Soft feet are wanted for a quadcopter's two skids, two on each, or 800 a year, to cushion landings on tarmac and wet grass. Each goes on from the end of a 21.9 mm tube, which has 240 mm free between that end and a metal joint reaching 16.5 mm below the tube's axis; the joint must not touch the ground, a firm landing puts 147 N on each foot, and the feet must neither creep along the tube nor need tools to replace.

A length of closed-cell foam tube does the whole job, and closed cells take up little water. It is bought as extruded tube and only sawn to length, so there is no mould to pay for.

The bore is 21 mm, 0.9 mm under the skid. The foam stretches over it and grips by friction, and can be pulled off by hand. The outside is 45 mm, which gives a 12 mm wall and holds the metal joint 6 mm off the ground.

At 195 mm long, the sleeve spreads 147 N to about 0.04 MPa on a contact 20 mm wide. It also leaves 45 mm of bare tube beside the joint. Whether the foam stays within those 6 mm in a firm landing depends on its grade, and has to be tested.

The part in FreeCAD (millimetres):

```python
"""Foam sleeve."""

import FreeCAD as App
import Part
from FreeCAD import Vector

LEG_BORE = 22                        # bore of the metal joint that holds the skid
FOAM_D, FOAM_L = 45, 195
FOAM_BORE = LEG_BORE - 1             # stretched over the skid
outside = FOAM_D
bore = FOAM_BORE
length = FOAM_L

piece = Part.makeCylinder(outside / 2, length)
piece = piece.cut(Part.makeCylinder(bore / 2, length + 2, Vector(0, 0, -1)))

result = piece
Part.show(result)
```
